This side of a walking robot's shin holds the knee and ankle shafts, 310 mm apart, in bushes with 14 mm bodies, and carries 22 N·m in its own plane. From the knee, x forward and y up, in mm: a 42 mm gearmotor passes through at (0,−73.4), adjustable 0.5 up and 1.5 down; M5 bolts end here at (±27.5,−73.4), and M3 screws at (±14,−289), (±14,−212), (−15,−280), (−15,−221) and (±5,−326); M4 screws pass at (−7,−42.5), (17,−42.5) and (±18,−174), M3 at (±21,−103) and (±21,−162); 3 mm dowels enter at (±26,−174). A nut 19 mm across its flats and its screw's bearings need y −292 to −207, a belt 42 mm of width from there to −178.5, and brackets on the thigh, 36 mm wide and starting 18 mm from the knee, sweep past as the thigh turns from straight up to 70° back; two are needed yearly, for indoor use.

Everything here lies in one plane, so I cut it by laser from 6 mm 6061-T6 and then drill, ream and tap it. The two dowel holes come last: I ream them together with the cross member that the dowels enter, with both lined up and screwed together. Six millimetres gives an M3 screw twelve threads. The nut's slot is milled to 19.1 mm, since it guides the nut.

The belt's opening is a weak place. With the plate about 72 mm wide there, a 15 mm strip remains on each side, 57 mm apart between centres. 22 N·m puts 385 N in each, or about 4 MPa. The neck below the knee is weaker: if it took all 22 N·m in bending, its section of 34 by 6 mm would see 22,000/(6 × 34²/6), or about 19 MPa. 6061-T6 yields at about 240 MPa, so both hold.

The motor's opening is 43 mm wide and 2 mm longer, for its adjustment, and the plate widens to 78 mm around it. At the knee the end is rounded to 17 mm radius, 1 mm inside the sweeping brackets. Below it, hollows of 25 mm radius narrow the plate to a 34 mm neck, so the brackets also pass behind it when the knee is bent. Windows between the M3 holes save weight and leave an 8 mm rib in the middle.

CAD program (CadQuery, mm):

```python
"""Inner shin plate."""

import math
import cadquery as cq

SHIN = 310
PLATE = 6
BOX = 63.5
FLANGE = 1
SIDE_PLAY = 0.4
SHIN_IN = BOX / 2  # this plate's inner face, from the middle of the leg
SHIN_OUT = SHIN_IN + PLATE
THIGH_OUT = SHIN_IN - FLANGE - SIDE_PLAY
CLEAR = {3: 3.4, 4: 4.5, 5: 5.5, 6: 6.6, 10: 10.5}  # clearance holes, ISO 273
DOWEL = 3
SHAFT_SEAT = 14
CHAIN_PITCH = 9.525
MOTOR_SPROCKET, JOINT_SPROCKET = (10, 34.3, 20), (15, 49.3, 24)  # teeth, tips, hub
LEG_LINKS = 28
KNEE_MOTOR_ANGLE = -90
GEARHEAD = 42
MOTOR_HOLE = GEARHEAD + 1
SLACKEN = 0.5
TIGHTEN = 1.5
BRIDGE_BOLT = 5
BRIDGE_SCREWS = 27.5
READER_AT = 16
READER_SCREWS = 5
NUT_FLATS = 19
NEAR_SUPPORT = 21
FAR_SUPPORT = 98
SUPPORT_SCREWS = 14
SLOT, SLOT_CORNER = NUT_FLATS + 0.1, 3  # milled, and greased like the thread
BELT_SLOT, BELT_SLOT_FROM, BELT_SLOT_TO = 42, 103, 131.5  # it clears the belt's slanting strand; the belt goes on through the 2 mm between a pulley and the slot's end
MOTOR_PLATE_AT = 136
MOTOR_PLATE_SCREWS = 18
MOTOR_PLATE_DOWELS = {THIGH_OUT: [0], SHIN_OUT: [-26, 26]}
POT_MIDDLE = 59.5
POT_LUGS = (15, 29.5)
LINK_END = 34
KNEE_STOP_SCREWS = [(-7, -42.5), (17, -42.5)]
BOARD_MIDDLE = -132.5
BOARD_HOLES = (42, 59)


def polar(radius, angle, about=(0, 0)):
    return about[0] + radius * math.cos(math.radians(angle)), about[1] + radius * math.sin(math.radians(angle))


def pair(x, y):
    return [(-x, y), (x, y)]


def tangents(circles):
    """For each circle (x, y, r), the direction of the normal where the line to the next one leaves it."""
    return [math.degrees(math.atan2(b[1] - a[1], b[0] - a[0]) - math.acos((a[2] - b[2]) / math.dist(a[:2], b[:2])))
            for a, b in zip(circles, circles[1:] + circles[:1])]


def wrap(*circles):
    """The plate inside a line that runs anticlockwise round circles (x, y, r): r < 0 is a hollow, 0 a sharp corner."""
    normals = tangents(circles)
    outline = cq.Workplane(origin=(0, 0, -PLATE / 2))
    for k, (x, y, r) in enumerate(circles):
        arrive, leave = normals[k - 1], normals[k]
        start = polar(r, arrive, (x, y))
        outline = outline.lineTo(*start) if k else outline.moveTo(*start)
        if r:
            turn = (leave - arrive) % 360 if r > 0 else -((arrive - leave) % 360)
            outline = outline.threePointArc(polar(r, arrive + turn / 2, (x, y)), polar(r, leave, (x, y)))
    return outline.close().extrude(PLATE)


def window(corners, radius):
    """A polygon with rounded corners, as thick as the plate."""
    return cq.Workplane(origin=(0, 0, -PLATE / 2)).polyline(corners).close().extrude(PLATE).edges("|Z").fillet(radius)


def holes(*groups):
    """Through holes along z, as (diameter, places), for subtracting."""
    tools = cq.Workplane(origin=(0, 0, -PLATE))
    for d, places in groups:
        tools = tools.pushPoints(places).circle(d / 2).extrude(2 * PLATE)
    return tools


def sprocket_radius(sprocket):
    return CHAIN_PITCH / 2 / math.sin(math.pi / sprocket[0])


def chain_run(links):
    """The centres at which a chain of so many links is taut, and the angle by which its strands close in on the motor."""
    step, slope = sprocket_radius(JOINT_SPROCKET) - sprocket_radius(MOTOR_SPROCKET), 0
    for _ in range(6):
        wraps = (JOINT_SPROCKET[0] * (180 + 2 * slope) + MOTOR_SPROCKET[0] * (180 - 2 * slope)) / 360
        strand = (links - wraps) / 2 * CHAIN_PITCH
        slope = math.degrees(math.atan2(step, strand))
    return math.hypot(strand, step), slope


KNEE_MOTOR = polar(chain_run(LEG_LINKS)[0], KNEE_MOTOR_ANGLE)
BOARD_SCREWS = [(x * BOARD_HOLES[0] / 2, y * BOARD_HOLES[1] / 2) for x in (-1, 1) for y in (-1, 1)]
BOX_SCREWS = [(x, BOARD_MIDDLE + y) for x, y in BOARD_SCREWS]


def sliding_hole(d, about, angle):
    """A slot for what slides along angle to tighten a chain."""
    return wrap((*polar(-SLACKEN, angle, about), d / 2), (*polar(TIGHTEN, angle, about), d / 2))


def bridge_bolts(about, angle):
    return [polar(BRIDGE_SCREWS, angle + turn, about) for turn in (-90, 90)]


def motor_plate_dowels(face, joint, way):
    return [(x, joint + way * MOTOR_PLATE_AT) for x in MOTOR_PLATE_DOWELS[face]]


def screw_slot(joint, way):
    """The slot in which a nut runs, and its wider end for the belt. The link runs from the joint along way."""
    half = [(SLOT / 2, NEAR_SUPPORT - PLATE / 2), (SLOT / 2, BELT_SLOT_FROM), (BELT_SLOT / 2, BELT_SLOT_FROM), (BELT_SLOT / 2, BELT_SLOT_TO)]
    return window([(x, joint + way * d) for x, d in half + [(-x, d) for x, d in half[::-1]]], SLOT_CORNER)


def mechanism_holes(joint, way, pot_side):
    """Bush seat and screw holes that a spring mechanism needs in a plate of its link."""
    small = pair(SUPPORT_SCREWS, NEAR_SUPPORT) + pair(SUPPORT_SCREWS, FAR_SUPPORT) + pair(READER_SCREWS, -READER_AT)
    small += [(pot_side * POT_LUGS[0], POT_MIDDLE + end * POT_LUGS[1]) for end in (-1, 1)]
    groups = [(SHAFT_SEAT, [(0, 0)]), (3, small), (CLEAR[4], pair(MOTOR_PLATE_SCREWS, MOTOR_PLATE_AT))]
    return holes(*[(d, [(x, joint + way * y) for x, y in places]) for d, places in groups])


plate = wrap((0, 0, 17), (-42, -18, -25), (-4, -72, 35), (0, -SHIN, LINK_END), (4, -72, 35), (42, -18, -25))
plate = plate.cut(screw_slot(-SHIN, 1)).cut(sliding_hole(MOTOR_HOLE, KNEE_MOTOR, KNEE_MOTOR_ANGLE))

corners = [(4, -102), (14, -102), (14, -110), (30, -110), (30, -155), (14, -155), (14, -164), (4, -164)]
for points, radius in ((corners, 3), ([(32, -84), (32, -102), (19, -96)], 1.5)):
    for side in (-1, 1):
        plate = plate.cut(window([(side * x, y) for x, y in points], radius))

plate = plate.cut(mechanism_holes(-SHIN, 1, -1))
plate = plate.cut(holes((SHAFT_SEAT, [(0, 0)]), (CLEAR[4], KNEE_STOP_SCREWS), (CLEAR[3], BOX_SCREWS), (DOWEL, motor_plate_dowels(SHIN_OUT, -SHIN, 1))))
plate = plate.cut(holes((BRIDGE_BOLT, bridge_bolts(KNEE_MOTOR, KNEE_MOTOR_ANGLE))))

result = plate
```
